Two towers stand either side of a wafer station, and this part ties their tops together above the wafers. x and y are from the wafer axis, heights from the base's underside.

- Keep the towers' walls 340 mm apart. Each wall is 8 mm thick and has a notch 80 mm wide, with its floor at 183. In that floor are two M3 threads, 7.5 mm deep, at y ±29.5 and midway through the wall's thickness.
- Tower covers lie on the walls at 188, so nothing may stand higher there.
- Robots carry wafers beneath: stay above 179.
- On both sides a sensor and its board stand within y ±15.5, from x 144 to 164 and up to 187.5. They move 2 mm outward, and a lead rises from them.
- Someone will lift the 18 kg unit by this part: 18 x 9.81 = 177 N at mid-span.
- Cleanroom air flows down from above; block little of it.
- Yearly need: 150.

The bridge is a strut, a tie and a handle. It is milled from 8 mm 6061-T6 plate, 356 x 76 mm, and fills the height from 180 to 188.

Its ends are stepped to 5 mm and lie in the notches, flush with the walls. The shoulders are 339.95 mm apart and keep the walls from leaning inward. Two M3 screws hold each end, their heads sunk 0.4 mm so that the covers lie flat.

The sensors reach higher than the underside, so each end has a cut-out 40 mm wide and 40 mm long. It leaves 4.5 mm beside the board and 6 mm in front of the sensor, and lets the lead out. A 50 mm hole on the axis opens the plate to the downflow.

That hole is the weakest section. Lifted at mid-span, it sees 177 x 348/4 / (26 x 8²/6) = 56 MPa, about a fifth of the alloy's yield. It is anodised.

The part in OpenSCAD (millimetres):

```openscad
// Bridge. Its lapped ends lie in the walls' notches, and its shoulders keep the walls apart.
// z = 0 is its underside, which lies 180 above the base's underside.

$fn = 96;

eps = 0.01;
BOTH = [1, -1];
SCREW = 3;
CLEAR = 3.4;
COUNTERBORE = 6;
GROOVE_PLAY = 0.05;
PLATE_T = 8;
GAP_X = 170;
WALL_X = GAP_X + PLATE_T / 2;
BRIDGE_W = 76;
BRIDGE_HOLE = 50;
BRIDGE_CUT = 40;
CUT_R = 10;
BRIDGE_LAP = 5;
BRIDGE_SCREW_Y = 29.5;

// The depth of a cap screw's counterbore.
function sunk(size) = size + 0.4;

// Goes down from the origin, and opens the face there.
module drill(diameter, depth) {
    translate([0, 0, -depth])
        cylinder(d = diameter, h = depth + eps);
}

module counterbore(depth) {
    drill(CLEAR, depth + eps);
    drill(COUNTERBORE, sunk(SCREW));
}

module rounded_rectangle(size, r) {
    offset(r = r)
        square([size[0] - 2 * r, size[1] - 2 * r], center = true);
}

end = GAP_X + PLATE_T;

module bridge() {
    difference() {
        linear_extrude(PLATE_T)
            difference() {
                square([2 * end, BRIDGE_W], center = true);
                circle(d = BRIDGE_HOLE);
                for (i = BOTH)
                    translate([i * end, 0])
                        rounded_rectangle([2 * BRIDGE_CUT, BRIDGE_CUT], CUT_R);
            }

        for (i = BOTH) {
            translate([i * WALL_X - (PLATE_T + GROOVE_PLAY) / 2, -BRIDGE_W / 2 - eps, -eps])
                cube([PLATE_T + GROOVE_PLAY, BRIDGE_W + 2 * eps, PLATE_T - BRIDGE_LAP + eps]);

            for (j = BOTH)
                translate([i * WALL_X, j * BRIDGE_SCREW_Y, PLATE_T])
                    counterbore(PLATE_T);
        }
    }
}

bridge();
```
